Plugs into the rotary axis of an engraver to centre and turn cups by their mouths. 200 a year.

Datum: end face of the driving spindle, z towards the work, mm.
- Spindle end: 31.5 across, with a socket 10.02 in diameter and 18 deep, and a driving hole 3.2 in diameter and 4.5 deep, 12 from the axis. The face lies 0.5 below a jaw's face, in a 32 bore.
- Mouths of 20 to 95; also the end of a 12 mm pen.
- A sprung tail presses the work on with 74 to 148 N.
- Torque: 0.95 N m from the cut, 3.8 N m at the motor's peak.
- The raised tool stands 62 from the axis with the standard cutter and comes down 40. Work under 44 in diameter needs the long cutter, which stands 37 from the axis when raised.
- Changed by hand, without tools, several times a day.

One cone should take every mouth, so it runs from 16 to 110 mm in diameter. At 120° included it is only 34 mm long in all, and leaves the vice's opening for the work. The rim stays 7 mm under the raised tool with the standard cutter. It does not clear the long one, whose raised point hangs 18 mm below the rim's top: that cutter must come to the work from the side, never across the cone.

A 30 mm hub, 3 mm high, enters the jaw's bore and seats on the spindle. It holds the rim clear of the jaw. A 10 mm steel shank is pressed into the 9.98 mm bore and centres the cone. A 3 mm pin at 12 mm radius drives it: 3.8 N m makes 317 N, or 45 MPa in shear.

The mouth itself is held by friction alone. At a friction of 0.2, a 95 mm mouth carries 0.81 N m under 74 N, which is short of the cut's 0.95 N m, and 1.6 N m under 148 N. A full cut, 20 N at the cup's wall, needs 87 N. So the tail must be wound in by half its spring's travel, which gives 111 N and 1.2 N m; at the end of its travel it is solid and can crack a glass. Narrower cups need no more, as the cut's torque shrinks with them, but a body 1.3 times as wide as its mouth slips at 111 N and needs a lighter cut.

The shank stops short of the tip. The open bore there, chamfered to 14 mm, centres a pen.

I turn it from a sawn 6061 slug, light enough to change by hand, and anodise it against wear from cup rims.

The part in CadQuery (millimetres):

```python
"""Rotary cone. Plugs into the rotary spindle when the engraver's flat work table is lifted out. It drives cups and glasses by mouths of 16 to 108, and a pen by the hollow in its tip.
Origin: on the back of its hub"""

import math
import cadquery as cq

PRESS = 0.02  # a seat is so much smaller than the pin or bush that is pressed into it
PIN_D = 3
PIN_L = 8
SOCKET_D = 10
DRIVE_PIN_R = 12
CONE_SLOPE = math.tan(math.radians(30))  # 120 deg included
CONE_D = 110
CONE_TIP = 16
CONE_HUB = 3
CONE_RIM = 4
CONE_L = CONE_HUB + CONE_RIM + (CONE_D - CONE_TIP) / 2 * CONE_SLOPE

bore = SOCKET_D - PRESS
profile = [
    (bore / 2, 0),
    (30 / 2 - 0.4, 0),
    (30 / 2, 0.4),
    (30 / 2, CONE_HUB),
    (CONE_D / 2 - 0.5, CONE_HUB),
    (CONE_D / 2, CONE_HUB + 0.5),
    (CONE_D / 2, CONE_HUB + CONE_RIM),
    (CONE_TIP / 2, CONE_L),
    (bore / 2 + 2, CONE_L),
    (bore / 2, CONE_L - 2),
]
cone = cq.Workplane("XZ").polyline(profile).close().revolve(360, (0, 0, 0), (0, 1, 0))

drive_pin_hole = (
    cq.Workplane("XY")
    .center(DRIVE_PIN_R, 0)
    .circle((PIN_D - PRESS) / 2)
    .extrude(PIN_L / 2 + 1)
)

result = cone.cut(drive_pin_hole)
```
